In a drone's electronics box, the flight controller needs a floor of its own above the power board.

- Support: four M3 spacers, 25 mm tall, on the two centre lines of the board, each 50 mm from the middle.
- On top: a controller of 72 x 48 x 16 mm and 85 g, centred, its long side along one centre line. It stands on four gel pads of 12 x 12 mm, centred 22 and 14 mm from the middle. The craft's compass sits nearby, on the box's lid, and must not be disturbed by magnetic material.
- Below: power sockets toward the board's four corners, 45 and 22 mm from the middle, which should stay in view.
- Dry and closed in; vibration from the rotors at 62 to 108 Hz.
- One a craft, 20 a year.

The spacers stand on the centre lines, so a square turned by 45 degrees puts a corner on each of them. At 84 mm a side it has little more than half the area of an upright square that reaches the same four holes, which would need about 112 mm. It also leaves the centres of the power sockets uncovered.

The gel pads lie fully on it. The controller's own corners come level with the edge, which does no harm, since only the pads carry.

I choose 2 mm 5052-H32 sheet: not magnetic, and about 37 g. The corners are rounded to 8 mm and still leave over 4 mm of metal outside each 3.4 mm hole. It is a flat laser-cut piece, tumbled to take off the burr, and needs no coating in a dry box.

CAD program (CadQuery, mm):

```python
"""Deck."""

import cadquery as cq

CLEAR = {3: 3.4, 4: 4.5, 5: 5.5}  # clearance holes, by screw size
PLATE = 2
POST_R = 50
DECK = 84
DECK_CORNER = 8

result = (
    cq.Workplane("XY")
    .rect(DECK, DECK)
    .extrude(PLATE)
    .edges("|Z")
    .fillet(DECK_CORNER)
    .rotate((0, 0, 0), (0, 0, 1), 45)
    .faces(">Z")
    .workplane(origin=(0, 0, PLATE))
    .polarArray(POST_R, 0, 360, 4)
    .hole(CLEAR[3])
)
```
